Slotted rails, 40 mm square, run along both sides of an underwater robot's upper frame, and each end must be held to an upright tube of 25 mm. We need 80 of these connections a year, left and right, front and rear. With the tube's axis as datum, the rail's middle lies 43 mm outward and its end 13 mm beyond the tube. The connection sits on the rail's top face, where an 8 mm slot takes M8 nuts 20 mm long. On the upper rails a lifting plate begins 38 mm from the datum along the rail, and foam floats begin 27 mm inward. When the robot is lifted, the rail pushes up with 1.3 kN. The tube may be welded to; the rail must come off. The water is fresh.

Eight places in left- and right-hand versions would normally mean two parts. A flat plate with no countersinks avoids that: turned over, it fits the opposite hand.

It is laser-cut from 8 mm 304 and slides over the tube through a 25.3 mm hole, where it is welded. At least 6 mm of plate remains round the hole. Two 9 mm holes stand over the rail's slot, one level with the tube and one 25 mm further in. That spacing leaves 5 mm between the nuts, and two screws keep the rail from turning.

The plate bends the weak way. The force acts 30 mm from the tube's wall, so 1320 × 30.35 = 40 N m meets a section of 38 × 8 mm. That is 99 MPa, about half the yield of 304.

Along the rail the plate ends 36 mm from the tube, 2 mm short of the lifting plate. Outward it stops 2 mm inside the rail's edge.

CAD program (CadQuery, mm):

```python
"""Rail lug."""

import cadquery as cq

TUBE_D = 25
HOOP_X = 162
HOOP_Y = 207
RAIL = 40
RAIL_X = 205
LUG_T, LUG_SCREWS = 8, (182, 207)
THREAD = {3: (0.5, 3.4, 5.5, 2.5), 4: (0.7, 4.5, 7, 3), 5: (0.8, 5.5, 8, 4), 6: (1, 6.6, 10, 5), 8: (1.25, 9, 13, 6), 10: (1.5, 11, 16, 8), 12: (1.75, 13.5, 18, 10)}


def make_rail_lug():
    """The upright tube's axis is z; x points outward, and the rail runs on toward -y."""
    near, far = RAIL_X - HOOP_X - RAIL / 2, RAIL_X - HOOP_X + RAIL / 2
    # (x, y, corner radius)
    points = [(-19, -19, 17), (near - 4, -19, 8), (near + 4, -36, 5), (far - 2, -36, 5), (far - 2, 13, 5), (near - 4, 19, 8), (-19, 19, 17)]
    lug = cq.Workplane("XY").polyline([(x, y) for x, y, _ in points]).close().extrude(LUG_T / 2, both=True)
    for x, y, radius in points:
        lug = lug.edges(cq.selectors.NearestToPointSelector((x, y, 0))).fillet(radius)
    return (
        lug.faces(">Z").workplane(origin=(0, 0, 0))
        .hole(TUBE_D + 0.3)
        .faces(">Z").workplane(origin=(0, 0, 0))
        .pushPoints([(RAIL_X - HOOP_X, y - HOOP_Y) for y in LUG_SCREWS])
        .hole(THREAD[8][1])
    )


result = make_rail_lug()
```
